This part closes an oil-filled gear case and carries the front end of a servo motor; 4,000 are needed a year. Distances run rearward from its mounting face, which sits on a 64 mm square pad with a 38 mm opening, sealed by a 41 × 3 mm O-ring. Four M6 screws with 12 mm washers hold it on a 52 mm square, and it must slide 0.8 mm each way under them. A 17 × 30 × 7 shaft seal enters from the front. Before it, a circlip goes in the same way and holds the shaft to the bearing's front face; spread over the 17 mm shaft, it is about 25 mm across. A 17 × 35 × 10 bearing starts at 9.5 mm, held from behind by a 51 mm plate with three M3 screws at 21.5 mm radius. The motor's housing, 62 mm square with a 55 mm bore, starts at 12 mm, is sealed by a 52 × 1.5 mm O-ring and is drawn on by four M3 screws at 32 mm radius, 31° off the flats' middles. The bearing passes on 883 N radially and up to 253 N axially; the thrust reverses.

The part must hold oil, centre a bearing and slide on its seat. It is gravity die-cast in A356 for a tight wall, with 1 mm of stock on the turned faces.

- A 2 mm web with a 26 mm bore parts the seal from the bearing and takes forward thrust.
- The bearing stands 0.2 mm proud of its hub, so the plate clamps the ring and not the casting.
- A 54.98 mm spigot with an O-ring groove centres the housing.
- Three cored pockets lighten the back. Their floors stay 4.7 mm behind the face groove, and the 7 mm ribs between them take the plate's threads.
- The face groove is 2.3 mm deep, which squeezes the 3 mm ring by 0.7 mm.
- Mounting holes of 7.8 mm allow 0.9 mm of slide, and 14 mm spot faces let the washers follow.
- All M3 threads are blind, so no screw opens a way for oil.

The part in CadQuery (millimetres):

```python
"""Flange."""

import math
import cadquery as cq

FLANGE = 64
FLANGE_T = 7
FLANGE_CORNER = 3
FLANGE_EDGE = 0.7
MOUNT_PITCH = 52
MOUNT_HOLE = 7.8
MOUNT_CHAMFER = 0.5
SPOT_FACE_D, SPOT_FACE_DEEP = 14, 1  # lets the motor slide under M6 washers, ISO 7089, to set the backlash
FACE_GROOVE_BORE, FACE_GROOVE_D, FACE_GROOVE_DEEP = 41.2, 49, 2.3  # the ring is stretched onto the groove's inner wall
SEAL_D = 30
SEAL_SEAT = 7.5
WEB_BORE = 26
DRAFT_OUT, DRAFT_IN = 2, 3
CAST_STOCK = 1
RIB_W = 7
POCKET_R = 1.5
FLANGE_POCKET = (20, 24.5)  # radii
M3 = 3
M3_CORE = 2.5
TAP_DEEP, DRILL_DEEP = 7, 8.5
LEAD_IN = 0.5
BODY = 62
RELIEF_R = 6  # clears the heads of the mounting screws
BODY_EDGE_R = 1.5
HOUSING_AT = 12
FRONT_REGISTER = 55
SPIGOT_PLAY = 0.02  # on the diameter; the housing's bore closes here by 0.015 when the housing is shrunk onto the motor's stator
TIE_R = 32
TIE_ANGLE = 31
RING_GROOVE_W, RING_GROOVE_DEEP, RING_LAND = 2.1, 1.15, 1.5
FRONT_BEARING = (17, 35, 10, 22.8)  # 6003 C3
FRONT_BEARING_AT = 9.5
CLAMP_AT = FRONT_BEARING_AT + FRONT_BEARING[2]
CLAMP_NIP = 0.2  # the outer ring, which may be 0.12 narrow, stands proud of its hub; the screws get 0.6 N m
CLAMP_SCREW_R = 21.5


def tan(degrees):
    return math.tan(math.radians(degrees))


def polar(radius, degrees):
    return radius * math.cos(math.radians(degrees)), radius * math.sin(math.radians(degrees))


def circle_of(radius, count, start=0):
    return [polar(radius, start + 360 * k / count) for k in range(count)]


MOUNT_SPOTS = [(x * MOUNT_PITCH / 2, y * MOUNT_PITCH / 2) for x, y in ((1, 1), (-1, 1), (-1, -1), (1, -1))]
TIE_SPOTS = circle_of(TIE_R, 4, TIE_ANGLE)
CLAMP_SPOTS = circle_of(CLAMP_SCREW_R, 3)


def turned(points):
    """A closed outline of (diameter, z) corners, revolved about z."""
    return cq.Workplane("XZ").polyline([(d / 2, z) for d, z in points]).close().revolve(360, (0, 0, 0), (0, 1, 0))


def tapped_hole(d, core, tapped, drilled):
    """A blind thread that runs down from z = 0, with its core hole and the drill's point."""
    return turned([(0, 0), (d, 0), (d, -tapped), (core, -tapped), (core, -drilled), (0, -drilled - core / 2 / tan(70))])


def body_outline(grow=0):
    """The motor's square section with its four corners relieved."""
    a = BODY / 2 + grow
    b = MOUNT_PITCH / 2 - RELIEF_R + grow
    corners = [(a, -b), (a, b), (b, b), (b, a), (-b, a), (-b, b),
               (-a, b), (-a, -b), (-b, -b), (-b, -a), (b, -a), (b, -b)]
    return (
        cq.Sketch()
        .polygon(corners + corners[:1])
        .vertices("not (>X or <X or >Y or <Y)")
        .fillet(RELIEF_R - grow)
        .reset()
        .vertices(">X or <X or >Y or <Y")
        .fillet(BODY_EDGE_R + grow)
        .reset()
    )


def cored_pockets(mouth, floor, radii):
    """Three kidney pockets between a hub, a rim and the ribs that take screws."""
    outline = (
        cq.Sketch()
        .circle(radii[1])
        .circle(radii[0], mode="s")
        .parray(sum(radii) / 2, 0, 360, 3)
        .rect(radii[0], RIB_W, mode="s")
        .reset()
        .vertices()
        .fillet(POCKET_R + 0.5)
        .reset()
    )
    return (
        cq.Workplane(cq.Plane((0, 0, mouth), (1, 0, 0), (0, 0, -1)))
        .placeSketch(outline)
        .extrude(mouth - floor, taper=DRAFT_IN)
        .faces("<Z")
        .edges()
        .fillet(POCKET_R - 0.3)
    )


def spigot(d, tip, seat):
    """Corners of a spigot with its lead-in and O-ring groove, from its tip to the face that it seats on."""
    way, d = math.copysign(1, seat - tip), d - SPIGOT_PLAY
    near, far, floor = tip + way * RING_LAND, tip + way * (RING_LAND + RING_GROOVE_W), d - 2 * RING_GROOVE_DEEP
    return [(d - 2 * LEAD_IN, tip), (d, tip + way * LEAD_IN), (d, near), (floor, near), (floor, far), (d, far), (d, seat)]


HUB_END = CLAMP_AT - CLAMP_NIP


def flange_outline():
    return cq.Sketch().rect(FLANGE, FLANGE).vertices().chamfer(FLANGE_CORNER).reset()


def flange_casting():
    """The flange behind its mounting face as it leaves the die."""
    neck, top = HOUSING_AT - FLANGE_T, HUB_END + CAST_STOCK
    seal, web, seat = (d - 2 * CAST_STOCK for d in (SEAL_D, WEB_BORE, FRONT_BEARING[1]))
    plate = cq.Workplane("XY").placeSketch(flange_outline()).extrude(FLANGE_T, taper=DRAFT_OUT)
    body = (
        cq.Workplane("XY", origin=(0, 0, FLANGE_T))
        .placeSketch(body_outline(neck * tan(DRAFT_OUT)))
        .extrude(neck + CAST_STOCK, taper=DRAFT_OUT)
    )
    hub = (
        cq.Workplane("XY", origin=(0, 0, HOUSING_AT))
        .circle(FRONT_REGISTER / 2 + CAST_STOCK + 0.3)
        .extrude(top - HOUSING_AT, taper=DRAFT_OUT)
    )
    bore = turned([(0, 0), (seal, 0), (seal - 0.7, SEAL_SEAT - CAST_STOCK), (web - 0.4, SEAL_SEAT - CAST_STOCK),
                   (web, FRONT_BEARING_AT + CAST_STOCK), (seat - 1, FRONT_BEARING_AT + CAST_STOCK), (seat, top), (0, top)])
    return plate.union(body).union(hub).cut(cored_pockets(top, FLANGE_T, FLANGE_POCKET)).cut(bore)


seat = FRONT_BEARING[1]
flange = flange_casting().faces("<Z").edges("%LINE").chamfer(FLANGE_EDGE)

# seal bore, bearing seat, hub face, spigot and the housing's seat
flange = flange.cut(
    turned([(0, 0), (SEAL_D + 0.4, 0), (SEAL_D, LEAD_IN), (SEAL_D, SEAL_SEAT), (WEB_BORE, SEAL_SEAT), (WEB_BORE, FRONT_BEARING_AT),
            (seat, FRONT_BEARING_AT), (seat, HUB_END - LEAD_IN), (seat + 2 * LEAD_IN, HUB_END), *spigot(FRONT_REGISTER, HUB_END, HOUSING_AT),
            (2 * FLANGE, HOUSING_AT), (2 * FLANGE, HUB_END + 2), (0, HUB_END + 2)])
)
flange = flange.cut(
    cq.Workplane("XY").circle(FACE_GROOVE_D / 2).circle(FACE_GROOVE_BORE / 2).extrude(FACE_GROOVE_DEEP)
)
flange = flange.cut(
    cq.Workplane("XY", origin=(0, 0, FLANGE_T - SPOT_FACE_DEEP))
    .pushPoints(MOUNT_SPOTS)
    .circle(SPOT_FACE_D / 2)
    .extrude(HOUSING_AT)
)
flange = (
    flange.faces("<Z")
    .workplane(origin=(0, 0, 0))
    .pushPoints(MOUNT_SPOTS)
    .cskHole(MOUNT_HOLE, MOUNT_HOLE + 2 * MOUNT_CHAMFER, 90)
)
screw_hole = tapped_hole(M3, M3_CORE, TAP_DEEP, DRILL_DEEP)
for x, y, z in [(x, y, HOUSING_AT) for x, y in TIE_SPOTS] + [(x, y, HUB_END) for x, y in CLAMP_SPOTS]:
    flange = flange.cut(screw_hole.translate((x, y, z)))

result = flange
```
